- Closes the front of a robot's round base, where a cable harness rolls. Fitters take it off while the robot stays bolted down.
- Heights are from the floor, radii from the vertical turning axis, angles from the front.
- It stands on a milled seat: radius 169.05 mm, height 28 to 46 mm, 72° to each side.
- From about 72° backward it laps over two side sheets with an outside radius of 169.1 mm.
- Tapped M5 holes wait at height 37 mm, at 0° and ±84°. The outer two screws also clamp the side sheets.
- Above it turns a skirt of 171 mm radius, its lower edge at 210 mm. They must never touch.
- On the side to which the robot faces, a stop lug stands out from the skirt to 204 mm radius, from 215 mm height upward.
- Inside the cover, a liner of 162 mm radius hangs from the skirt down to 200 mm and shields the gap from dust and splashes.
- Two M16 anchor screws stand in front, 154 mm forward of the axis and 154 mm to each side. Their heads are 24 mm across and reach up to 39.4 mm height.
- Indoor dust and splashes. The cover must be earthed through its screws.
- 300 a year.

The cover has to leave forwards without disturbing anything above it. I therefore roll it through exactly 180°: its ends then lie parallel to the pull, and it slides off its seat without being spread. It can't be pulled straight away, though: its lower edge lies up to 11.4 mm below the tops of the front anchor heads, and would strike them after about 55 mm. The robot must therefore face forwards; the fitter pulls the cover 45 mm, clear of the skirt and its lug, lifts it 15 mm and draws it away over the heads.

It is 1.9 mm DC01 steel, laser-cut and rolled to an inside radius of 169.1 mm. That fits the seat with 0.05 mm to spare before coating, and puts the outside at 171 mm, flush with the turning skirt. It runs from 28 to 208 mm, which leaves a 2 mm gap under the skirt.

The laps are 18° long, about 53 mm. Three 7 mm holes give each M5 screw 1 mm all round, because the outer two must also line up with the side sheets.

The long edges are broken by 0.3 mm for the fitters' hands. Black powder coat protects the steel; the lands round the holes are masked, so that the screws make the earth connection. The coat is about 0.08 mm thick: it takes up the 0.05 mm at the seat, and the two coats in each lap add 0.16 mm. The open sheet springs that far under about 1 N, so it still goes on and off by hand.

The part in OpenSCAD (millimetres):

```openscad
// Base drum.

$fn = 96;

SHEET = 1.9;
SHEET_BREAK = 0.3;

DRUM_R = 171;
DRUM_FOOT = 28;
DRUM_TOP = 208;
DRUM_SCREW_Z = 37;
DRUM_LAP = 84;

DRUM_HOLES = [for (a = [0, DRUM_LAP, -DRUM_LAP]) [a, DRUM_SCREW_Z, 7]];  // angle, height, diameter

eps = 0.1;

// A rolled sheet about Z, its rims broken inside and out.
module shell(inner, thick, low, high, b) {
    outer = inner + thick;
    rotate_extrude($fn = 360)
        polygon([
            [inner + b, low], [outer - b, low],
            [outer, low + b], [outer, high - b],
            [outer - b, high], [inner + b, high],
            [inner, high - b], [inner, low + b]
        ]);
}

// The half plane x > 0, narrowed where the sheet ends to break its upright edges.
module half_plan(inner, outer, b) {
    polygon([
        [0, inner + b], [0, outer - b], [2 * b, outer + b],
        [outer + b, outer + b], [outer + b, -outer - b],
        [2 * b, -outer - b], [0, -outer + b], [0, -inner - b],
        [2 * b, -inner + b], [2 * b, inner - b]
    ]);
}

module drum() {
    difference() {
        intersection() {
            shell(DRUM_R - SHEET, SHEET, DRUM_FOOT, DRUM_TOP, SHEET_BREAK);
            translate([0, 0, DRUM_FOOT - eps])
                linear_extrude(DRUM_TOP - DRUM_FOOT + 2 * eps)
                    half_plan(DRUM_R - SHEET, DRUM_R, SHEET_BREAK);
        }
        for (h = DRUM_HOLES)
            rotate([0, 0, h[0]])
                translate([DRUM_R - 5, 0, h[1]])
                    rotate([0, 90, 0])
                        cylinder(d = h[2], h = 10);
    }
}

drum();
```
